- Job: tie the seat's socket tube to the main upright of a home strength machine, so that the seat can't rock.
- Neighbours: two vertical steel tubes, 50 mm square, in line. Their facing walls are 317 mm apart, and the part is welded to both.
- Height, from the floor: its centre line is at 206 mm. A slot in the upright's wall ends at 166 mm and must stay open.
- Load: a user on the front edge of the seat pulls it lengthwise with about 1.3 kN. A user on the side edge can twist it with up to 175 N m.
- Surroundings: indoor, damp air and sweat; the welded frame is coated and baked.
- Quantity: 2,000 a year.

Twist decides the section. A flat bar or an angle would carry the 1.3 kN pull but is soft in torsion, so I use a closed box: 50 x 50 x 2 mm steel tube. If it took all 175 N m, the shear would be 175,000 / (2 x 48 x 48 x 2) = 19 MPa. The pull adds under 4 MPa.

The tube is as wide as its neighbours, so its sides run flush with theirs. At 50 mm high it reaches down to 181 mm and leaves 15 mm above the upright's slot for the weld.

It is sawn square to 317 mm, with no other shaping. Both ends are closed by the walls they are welded to, so a 4 mm hole at mid-length lets hot air out during welding and baking. The hole is in the underside, where it is not seen and collects no dirt.

The part in OpenSCAD (millimetres):

```openscad
// Brace. The origin is on its centre line, 206 mm above the floor, at the seat socket's wall; x runs to the upright and z is up.

$fn = 96;

TUBE = 50;
BEAM_H = 70;
CORNER = 4;
WALL = 2;
VENT = 4;
SEAT_X = -367;
BRACE_L = -SEAT_X - TUBE;

module rounded_rect(w, h, r) {
    offset(r = r)
        square([w - 2 * r, h - 2 * r], center = true);
}

module box_tube(length, w = TUBE, h = TUBE) {
    rotate([90, 0, 90])
        linear_extrude(height = length)
            difference() {
                rounded_rect(w, h, CORNER);
                rounded_rect(w - 2 * WALL, h - 2 * WALL, CORNER - WALL);
            }
}

module vent() {
    translate([BRACE_L / 2, 0, -BEAM_H])
        cylinder(h = BEAM_H, d = VENT);
}

difference() {
    box_tube(BRACE_L);
    vent();
}
```
